Pulls one end of a steel workpiece carrier down, then rises 19.5 mm and swings a quarter turn so the carrier can be lifted out.
- Datum: the carrier's top face z 0 and the rod's axis; mm.
- Carrier: its edge is 23.5 from the axis, and it continues inward, with a hole 13 in diameter 35 from the axis.
- Rod: 9.92 in diameter, its top at z 4 with two flats 7.95 apart, facing along the arm, and an M5 thread 9 deep.
- Pull: 141 N at most.
- The cutter needs everything beyond 39 from the axis.
- Height limit z 33; 40 free behind the axis.
- Chips, coolant, and hands nearby.
- 200 a year.

The arm reaches 35.5 mm: 12 mm onto the carrier, and still clear of the cutter. It bears on the 5 mm of carrier before the hole and on a narrow strip at each side of it. A slot 8 mm wide and 4 mm deep sits on the rod's flats and fixes the direction. One M5 screw in a counterbore holds it down. The pull at the tip tilts the arm about the far edge of the rod, so the screw must clamp with at least 141 × 39.5/4 = 1.4 kN, which an M5 does easily.

The section is 15 x 13 mm at the root. The weakest place is across the screw hole, at about 141 × 35.5/77 = 65 MPa, which C45 bears easily. Beyond the root the top slopes down at 15° to 7 mm at the tip, where bending fades and the spindle comes near.

The height limit sets the thickness: raised by 19.5 mm, the arm's top stands at z 32.5, 0.5 mm under the limit. An arm 14 mm thick would reach z 33.5, 0.5 mm over it. The counterbore is 5.5 mm deep, so that the screw's 5 mm head stays below the top.

C45 is strong enough without hardening. It is milled from a sawn block in two set-ups, its upper edges along the sides and back are chamfered for hands, and yellow zinc protects it.

The part in OpenSCAD (millimetres):

```openscad
// Arm.

$fn = 96;

CLEARANCE = 5.5;  // M5, ISO 273, medium
HEAD_SEAT = 9.5;  // counterbore for M5, ISO 4762
EDGE = 0.8;
ARM_REACH = 35.5;
ARM_BACK = 7.5;
ARM_W = 15;
ARM_CUT = 1.5;
ARM_KNEE = 13.5;
ARM_KNEE_R = 15;
ARM_T = 13;  // raised by 19.5, the top stays under z 33
ARM_SLOPE = 15;
ARM_HEAD_DEPTH = 5.5;
FLATS_AF = 8;
FLATS_L = 4;
KNEE_STEPS = 12;
eps = 0.01;

// A counterbored hole down from the origin, with a 45 degree lead-in.
module counterbored(head_depth, through, lead) {
    translate([0, 0, -through - eps])
        cylinder(d = CLEARANCE, h = through + 2 * eps);
    translate([0, 0, -head_depth])
        cylinder(d = HEAD_SEAT, h = head_depth + eps);
    translate([0, 0, -lead])
        cylinder(r1 = HEAD_SEAT / 2, r2 = HEAD_SEAT / 2 + lead + eps, h = lead + eps);
}

module arm_outline() {
    half = [
        [-ARM_REACH, ARM_W / 2 - ARM_CUT],
        [ARM_CUT - ARM_REACH, ARM_W / 2],
        [ARM_BACK - ARM_CUT, ARM_W / 2],
        [ARM_BACK, ARM_W / 2 - ARM_CUT]
    ];
    polygon(concat(half, [for (i = [3:-1:0]) [half[i][0], -half[i][1]]]));
}

// The arm seen from the front, drawn past both ends, with its top lowered by inset.
module arm_side(inset = 0) {
    tip = -ARM_REACH - ARM_CUT;
    back = ARM_BACK + ARM_CUT;
    knee_x = -ARM_KNEE + ARM_KNEE_R * tan(ARM_SLOPE / 2);
    r = ARM_KNEE_R - inset;
    polygon(concat(
        [[tip, -1], [back, -1], [back, ARM_T - inset]],
        [for (i = [0:KNEE_STEPS])
            let (a = ARM_SLOPE * i / KNEE_STEPS)
            [knee_x - r * sin(a), ARM_T - ARM_KNEE_R + r * cos(a)]],
        [[tip, ARM_T + (tip + ARM_KNEE) * tan(ARM_SLOPE) - inset / cos(ARM_SLOPE)]]
    ));
}

module arm_body() {
    intersection() {
        // outline, chamfered around the level top
        hull() {
            linear_extrude(ARM_T - EDGE)
                arm_outline();
            linear_extrude(ARM_T)
                offset(delta = -EDGE) arm_outline();
        }
        // side profile, chamfered along the knee and the slope
        rotate([90, 0, 0])
            hull() {
                linear_extrude(ARM_W, center = true)
                    arm_side(EDGE);
                linear_extrude(ARM_W - 2 * EDGE, center = true)
                    arm_side();
            }
    }
}

difference() {
    arm_body();
    translate([0, 0, ARM_T])
        counterbored(ARM_HEAD_DEPTH, ARM_T, EDGE);
    translate([-FLATS_AF / 2, -ARM_W, -eps])
        cube([FLATS_AF, 2 * ARM_W, FLATS_L + eps]);
}
```
